- Beam for a glue robot's sideways slide, between columns 680 mm apart.
- Datum: u right from mid-span, v up from the drive's centre line, w forward from the floor under the belt wheels.
- Columns: M6 screws at v ±42.5, w −5.5 and −43.5; 5 mm dowels at v ±34.5, w −5.5.
- Two MGN12 rails, 620 mm long, v ±28, feet at w 13.
- NEMA 23 motor: shaft at u 295, flange at w −5, 64 mm long. Hood: M4 at u 275 and 315, v ±42.
- Idler: M4 at u −314.5 and −331.5, v ±8.5.
- Stops: M4 at u ±322.5, v 38.3. Sensor: M3 at u −323.5, v −39 and −32.
- Chain bracket on top: M3 at u −305, w −22 and −34; leads enter at u −326.
- Cover, 82 mm high, at w 46; carriage arms pass at v ±42 to ±45.
- Load 71 N; sag under 0.02 mm.
- 300 yearly.

Rail seats, belt channel, cable duct and guard all run the full length, so one 6063-T6 extrusion can form them. Milling then adds only the accurate faces and holes.

The section is 102 mm high. Its 4 mm top and bottom skins and 5 mm lips give about 1.9 million mm⁴, so 71 N at mid-span sags 71 x 680³ / (48 x 69,000 x 1.9 million) = 0.004 mm.

The rail seats are milled 1 mm deep. One rail lies against its shoulder; the other has 0.5 mm more room, so it can be set parallel. All seats and rail holes are cut in one set-up.

The lips come forward to w 45, and their inner faces lie at v ±46. With the 82 mm cover they leave 5 mm slots, enough for the arms but too narrow for a finger.

The motor sits partly inside the duct, through a 58 mm square opening in the back wall. Solid corners take the M6 threads, 14 mm deep.

CAD program (CadQuery, mm):

```python
"""Beam."""

import math
import cadquery as cq

PITCH = {3: 0.5, 4: 0.7, 5: 0.8, 6: 1, 8: 1.25}
LEAD_IN, RUN_OUT = 0.5, 3  # a tap's run-out is in pitches
PRESS = 0.02
MOTOR_HOLES = 47.14
MOTOR_PILOT = 38.1
RAIL_W = 12
RAIL_PITCH = 25
RAIL_END = 10
BASE_W = 680
HALF = BASE_W / 2
WALL = 4
BEAM_H = 102
BEAM_FLOOR_Y, BEAM_REAR_Y = 496, 545
BEAM_BACK = BEAM_FLOOR_Y - BEAM_REAR_Y
BEAM_PORTS = [(v, w) for v in (-42.5, 42.5) for w in (-5.5, BEAM_BACK + 5.5)]
BEAM_DOWELS = [(-34.5, -5.5), (34.5, -5.5)]
LIP_V, LIP_W = 46, 45  # the beam's lips come forward to the cover and leave two slots of 5, too narrow for a finger
DUCT_Y = 524
DUCT_W = BEAM_FLOOR_Y - DUCT_Y
CHAIN_SLOT = (-326, 22, 19)  # in the beam's top: x, length, width
FLOOR, CHANNEL, RAIL_V, SEAT_EDGE, SHOULDER = 5, 18, 28, 42.5, 1
SEAT, IDLER, MOTOR = 13, -288.5, 295
RAIL_FROM, RAIL_L = -310, 620
LOW, TRAVEL, LENGTH, HOME = -250, 500, 100, -1
LOCK_U = -26
LOCK_V = 8.5
JACK_U = -43
OVERTRAVEL = 3
BUFFER_L = 8
EDGE_V = 38.3
END_STOP_SCREW = 11.5
SENSOR_V = 35.5
SENSOR_U = 15.5
SENSOR_HOLES = [(8, -3.5), (8, 3.5)]
X_HOOD_SCREWS = (40, 84)
BRACKET_HOLE = (22, 6)
CHAIN_START = -283


def both_sides(half):
    """A whole outline from its right half."""
    return half + [(-v, w) for v, w in reversed(half)]


def along(*corners):
    """Picks the lengthwise edges through the corners (v, w), on both sides of the beam."""
    return lambda e: any(
        math.hypot(abs(e.Center().y) - v, e.Center().z - w) < 0.01 for v, w in corners
    )


def rail_screws():
    holes = range(RAIL_END, RAIL_L, 2 * RAIL_PITCH)
    return [(RAIL_FROM + u, v) for v in (-RAIL_V, RAIL_V) for u in holes]


def end_stop_screws():
    reach = LENGTH / 2 + OVERTRAVEL + BUFFER_L + END_STOP_SCREW
    return [(u, -HOME * EDGE_V) for u in (LOW - reach, LOW + TRAVEL + reach)]


def sensor_screws():
    u, v = LOW + HOME * (LENGTH / 2 + SENSOR_U), HOME * SENSOR_V
    return [(u + HOME * a, v + b) for a, b in SENSOR_HOLES]


def seat_edges():
    """The first rail lies against its shoulder; the second has room to be set parallel."""
    shoulder = RAIL_V - RAIL_W / 2
    return [(shoulder, SEAT_EDGE), (-SEAT_EDGE, -shoulder + 0.5)]


def beam_section():
    """Across (v, w): two cells under the rails, the belt channel between them, and a cable duct behind."""
    edge, face, skin = BEAM_H / 2, SEAT + SHOULDER, BEAM_H / 2 - WALL
    start = cq.Workplane("YZ", origin=(-HALF, 0, 0))
    body = (
        start.polyline(both_sides([
            (edge, BEAM_BACK), (edge, LIP_W), (LIP_V, LIP_W),
            (LIP_V, face), (CHANNEL, face), (CHANNEL, 0),
        ]))
        .close()
        .extrude(BASE_W)
    )
    body = body.edges("|X").filter(along((edge, BEAM_BACK), (LIP_V, LIP_W), (LIP_V, face))).fillet(1)
    body = body.edges("|X").filter(along((edge, LIP_W))).fillet(2)

    port, boss = 37, 29.5
    duct = (
        cq.Workplane("YZ", origin=(-HALF, 0, 0))
        .polyline(both_sides([
            (port, BEAM_BACK + WALL), (port, BEAM_BACK + 11), (skin, BEAM_BACK + 11),
            (skin, -11), (boss, -11), (boss, -FLOOR),
        ]))
        .close()
        .extrude(BASE_W)
    )
    duct = duct.edges("|X").filter(along((port, BEAM_BACK + 11), (boss, -11))).fillet(3)
    body = body.cut(duct)

    inner = CHANNEL + 3
    for v in (inner, -skin):
        cell = (
            cq.Workplane("XY")
            .box(BASE_W, skin - inner, 7, centered=(True, False, False))
            .edges("|X")
            .fillet(0.4)
            .translate((0, v, 0))
        )
        body = body.cut(cell)
    return body


def machine_bed(beam):
    """Rail seats, and the holes for rails, end stops, sensor, tensioner and motor."""
    for v0, v1 in seat_edges():
        beam = beam.cut(
            cq.Workplane("XY")
            .box(BASE_W, v1 - v0, SHOULDER, centered=(True, False, False))
            .translate((0, v0, SEAT))
        )
    seat = cq.Workplane("XY", origin=(0, 0, SEAT))
    beam = beam.copyWorkplane(seat).pushPoints(rail_screws() + sensor_screws()).hole(3, 6)
    beam = beam.copyWorkplane(seat).pushPoints(end_stop_screws()).hole(4, 6)
    beam = (
        beam.copyWorkplane(cq.Workplane("XY"))
        .pushPoints([(IDLER + a, b) for a in (LOCK_U, JACK_U) for b in (-LOCK_V, LOCK_V)])
        .hole(4, FLOOR)
    )
    motor = cq.Workplane(cq.Plane((MOTOR, 0, -FLOOR), (1, 0, 0), (0, 0, -1)))
    beam = (
        beam.copyWorkplane(motor)
        .pushPoints([(0, 0)])
        .cskHole(MOTOR_PILOT, MOTOR_PILOT + 2 * LEAD_IN, 90, FLOOR + 0.5)
    )
    return beam.copyWorkplane(motor).rarray(MOTOR_HOLES, MOTOR_HOLES, 2, 2).hole(4, FLOOR)


def make_beam():
    beam = machine_bed(beam_section())

    motor_opening = (
        cq.Workplane("XY", origin=(MOTOR, 0, BEAM_BACK))
        .rect(58, 58)
        .extrude(WALL)
        .edges("|Z")
        .fillet(6.5)
    )
    back = cq.Workplane(cq.Plane((MOTOR, 0, BEAM_BACK), (1, 0, 0), (0, 0, -1)))
    beam = beam.cut(motor_opening).copyWorkplane(back).rarray(*X_HOOD_SCREWS, 2, 2).hole(4, 11)

    chain_opening = (
        cq.Workplane("XZ", origin=(CHAIN_SLOT[0], BEAM_H / 2, DUCT_W))
        .rect(*CHAIN_SLOT[1:])
        .extrude(WALL)
        .edges("|Y")
        .fillet(4.5)
    )
    bracket = cq.Workplane("ZX", origin=(CHAIN_START - BRACKET_HOLE[0], BEAM_H / 2, DUCT_W))
    beam = (
        beam.cut(chain_opening)
        .copyWorkplane(bracket)
        .pushPoints([(k * BRACKET_HOLE[1], 0) for k in (-1, 1)])
        .hole(3, WALL)
    )

    dowel = 5 - PRESS
    for side in (-1, 1):
        end = cq.Workplane(cq.Plane((side * HALF, 0, 0), (0, side, 0), (side, 0, 0)))
        beam = (
            beam.copyWorkplane(end)
            .pushPoints(BEAM_PORTS)
            .cboreHole(6 - PITCH[6], 6, 14, 14 + RUN_OUT * PITCH[6])
        )
        beam = (
            beam.copyWorkplane(end)
            .pushPoints(BEAM_DOWELS)
            .cskHole(dowel, dowel + 2 * LEAD_IN, 90, 8)
        )
    return beam


result = make_beam()
```
